For the road, each arm of our spraying drone folds back beside the body and has to stay there over rough tracks. One hand at the motor should free it, with a pull of 30 to 40 N. The motor is 558 mm from the arm's joint; the place to hold the arm is 122 mm from it.

The arm there is a 40 mm tube that swings in from outboard. What we can fix to is a beam's flat outer face, 30 mm high, with two M4 threads 34 mm apart. From the point midway between them, x outward, z along the line of the threads and parallel to the tube, the tube's axis lies at x = 81.5, y = 71.5. The beam runs at about 10° to z. The tank's shoulder fills x below 30 from y = 15 up.

Sun, spray and dust throughout. 2,000 a year.

A pull of 35 N at the motor is 35 x 558 / 122 = 160 N at the clip, so that is the grip to aim for; samples must confirm it.

A springy C does this without moving parts. Glass-filled nylon, moulded, is stiff enough for the stem and still bends in the jaw. The C is 36 mm wide with a 4 mm wall and 0.3 mm of play round the tube. Its long jaw ends in a hook that reaches 5.8 mm in past the tube's edge, and the tube bends it aside. The short jaw flares to lead the tube in.

The stem is cranked: it runs outward first, under the tank's shoulder, then up. Two flanges 22 mm wide with a 3 mm web between them make one stiff beam, so the jaw gives and not the stem. The foot is 20 x 48 mm; turned 10° it still lies within the beam's 30 mm. All faces are drafted from the middle plane, where the mould parts, except the foot's back, and the two screw holes, which run across the draw and are drilled afterwards.

The foot's back has no draft, so that it lies flat on the beam over its full length of 48 mm. With the other faces' 0.7° it would touch only along its middle, and stand off 0.2 mm at the screws and 0.3 mm at its ends, so that the screws would bend the foot. The mould is polished along the draw there, 24 mm deep in each half, to let the face go.

The model, in FreeCAD:

```python
"""Arm clip. A springy C that holds about 160 N, or 35 at the motor, on a cranked stem which passes under the tank's shoulder; it is drawn from the plane z = 0 to both sides."""

import math
import FreeCAD as App
import Part
from FreeCAD import Vector

TAIL, NOSE = -1, 1
RIGHT = 1
ROTOR_X, ROTOR_Y = 640, 565
ARM_ANGLE = 38  # off the cross axis
BEAM_Z = 418  # the side beams lie between the tail's plates, above, and the nose's, below
BEAM_W = 24
BEAM_H = 30
PLATE = 3
ROOT_H = 50  # also the room between two plates
ARM_STEP = BEAM_H / 2 + PLATE + ROOT_H / 2
ARM_Z = {end: BEAM_Z - end * ARM_STEP for end in (TAIL, NOSE)}
ARM_REACH = 558  # from the butt faces to the rotor
HINGE_ROLL, FOLD = 13, 127  # the rear arms rise and the front arms dip as they fold
PIN_OFFSET = 15
ROOT_ROW = 11
ROOT_FAR = -79
ROOT_THIRD_SCREW = (ROOT_FAR, -ROOT_ROW)
TUBE_D = 40
CLIP_AT = 122
CLIP_W = 36
CLIP_WALL = 4
CLIP_HOOK = 5.8
CLIP_PLAY = 0.3
CLIP_FOOT, CLIP_SCREW, CLIP_STEM_W, CLIP_WEB = (5, 20, 48), 17, 22, 3
SHELL = 2
CORNER_R = SHELL / 2  # in the inside corners of the mouldings
CLEAR = {3: 3.4, 4: 4.5, 5: 5.5, 6: 6.6, 8: 9}
UP = Vector(0, 0, 1)


def slope(angle):
    return math.tan(math.radians(angle))


def rectangle(x0, x1, y0, y1):
    return [(x0, y0), (x1, y0), (x1, y1), (x0, y1)]


def moved_in(corners, by):
    """The corners of an outline whose sides have all moved inward."""
    points = [Vector(px, py, 0) for px, py in corners]
    rings = list(zip(points[-1:] + points, points, points[1:] + points[:1]))
    turn = math.copysign(1, sum(b.cross(c).z for _, b, c in rings))
    result = []
    for a, b, c in rings:
        n, m = (UP.cross(side).normalize() * turn for side in (b - a, c - b))
        result.append(b + (n + m) * (by / (1 + n.dot(m))))
    return result


def drafted(corners, *levels):
    """A solid through one outline at several levels (height, how far it has moved in there)."""
    wires = []
    for z, by in levels:
        points = [p + UP * z for p in moved_in(corners, by)]
        wires.append(Part.makePolygon(points + points[:1]))
    return Part.makeLoft(wires, True, True)


def inside_corners(part, x_max):
    """The edges short of x_max along which two faces meet in a hollow corner of 140 degrees or less."""
    found = []
    for edge in part.Edges:
        middle = edge.valueAt((edge.FirstParameter + edge.LastParameter) / 2)
        if middle.x >= x_max:
            continue
        faces = [f for f in part.Faces if any(e.isSame(edge) for e in f.Edges)]
        if len(faces) != 2:
            continue
        a, b = (f.normalAt(*f.Surface.parameter(middle)) for f in faces)
        # out of one face and behind the other there is material only in a hollow corner
        if math.degrees(a.getAngle(b)) > 40 and part.isInside(middle + (a - b) * 0.05, 1e-6, False):
            found.append(edge)
    return found


def on_arm(u, v):
    """(x, distance from the middle) of a point u outward of the butt faces and v toward the pin."""
    a = math.radians(ARM_ANGLE)
    return (ROTOR_X + (u - ARM_REACH) * math.cos(a) + v * math.sin(a), ROTOR_Y + (u - ARM_REACH) * math.sin(a) - v * math.cos(a))


def pos(x, y, z):
    return App.Placement(Vector(x, y, z), App.Rotation())


def rot(axis, angle):
    return App.Placement(Vector(0, 0, 0), App.Rotation(axis, angle))


def pod_frame(side, end):
    heading = math.degrees(math.atan2(end * math.sin(math.radians(ARM_ANGLE)), side * math.cos(math.radians(ARM_ANGLE))))
    return pos(side * ROTOR_X, end * ROTOR_Y, ARM_Z[end]) * rot(UP, heading)


def root_frame(side, end):
    return pod_frame(side, end) * pos(-ARM_REACH, 0, 0) * rot(Vector(1, 0, 0), 180 if side == end else 0)


def hinge_frame(side, end):
    return root_frame(side, end) * rot(Vector(1, 0, 0), side * HINGE_ROLL)


BEAM_X = on_arm(*ROOT_THIRD_SCREW)[0]
FOLDED = hinge_frame(RIGHT, TAIL) * pos(0, PIN_OFFSET, 0) * rot(UP, FOLD) * pos(0, -PIN_OFFSET, 0)
CLIP_CENTRE = FOLDED.multVec(Vector(CLIP_AT, 0, 0))
CLIP_TILT = math.degrees(math.asin(FOLDED.Rotation.multVec(Vector(1, 0, 0)).z))
CLIP_REACH, CLIP_RISE = CLIP_CENTRE.x - BEAM_X - BEAM_W / 2, (CLIP_CENTRE.z - BEAM_Z) / math.cos(math.radians(CLIP_TILT))


def both_ways(corners, half=CLIP_W / 2, way=1):
    return drafted(corners, (-half, way * half * slope(0.7)), (0, 0), (half, way * half * slope(0.7)))


x, y, half, lean = CLIP_REACH, CLIP_RISE, CLIP_W / 2, CLIP_W / 2 * slope(0.7)
inner, outer, hook = TUBE_D / 2 + CLIP_PLAY, TUBE_D / 2 + CLIP_PLAY + CLIP_WALL, TUBE_D / 2 - CLIP_HOOK

profile = [(inner, 0), (inner + lean, half), (outer - lean, half), (outer, 0), (outer - lean, -half), (inner + lean, -half)]
points = [Vector(x + r, y, z) for r, z in profile]
clip = Part.Face(Part.makePolygon(points + points[:1])).revolve(Vector(x, y, 0), UP, 360)
clip = clip.cut(both_ways([(x - 1, y - outer - 5), (x + outer + 5, y - outer - 5), (x + outer + 5, y + outer + 5), (x + 5, y + outer + 5), (x + 5, y), (x - 1, y)], half + 1, -1))
clip = clip.fuse(both_ways([(x + dx, y + dy) for dx, dy in ((3, inner + 0.2), (8, inner - 1.4), (11.5, inner - 3.3), (14.6, hook), (20, hook + 3.8), (18, hook + 7), (10.5, outer - 2), (3, outer - 0.5))]))  # the long jaw's hook
clip = clip.fuse(both_ways([(x + dx, y - dy) for dx, dy in ((-3, inner + 0.1), (8, inner), (15, inner + 2.5), (14, outer + 1), (7, outer - 0.3), (-3, outer - 0.5))]))  # the short jaw leads the tube in
clip = clip.fuse(both_ways([(2, -7.5), (36, -7.5), (x - 6, y - 22), (x - 10, y - 20), (33.5, -3.5), (2, -3.5)], CLIP_STEM_W / 2))
clip = clip.fuse(both_ways([(2, 3.5), (29, 3.5), (x - 17.5, y - 13), (x - 20.5, y - 10), (26.5, 7.5), (2, 7.5)], CLIP_STEM_W / 2))
clip = clip.fuse(both_ways([(2, -5.5), (35, -5.5), (x - 8, y - 21.5), (x - 15, y - 17), (x - 19.5, y - 12), (28, 5.5), (2, 5.5)], CLIP_WEB / 2))  # the web makes one stiff beam of the stem's two flanges
clip = clip.fuse(both_ways(rectangle(-1, CLIP_FOOT[0], -CLIP_FOOT[1] / 2, CLIP_FOOT[1] / 2), CLIP_FOOT[2] / 2))
clip = clip.removeSplitter().Solids[0]
clip = clip.makeFillet(CORNER_R, inside_corners(clip, x - 3))  # all along the stem
clip = clip.cut(Part.makeBox(5, 2 * CLIP_FOOT[1], 2 * CLIP_FOOT[2], Vector(-5, -CLIP_FOOT[1], -CLIP_FOOT[2])))  # the foot's back has no draft, and lies flat on the beam
for z in (-CLIP_SCREW, CLIP_SCREW):
    clip = clip.cut(Part.makeCylinder(CLEAR[4] / 2, CLIP_FOOT[0] + 2, Vector(-1, 0, z), Vector(1, 0, 0)))

result = clip
Part.show(result)
```
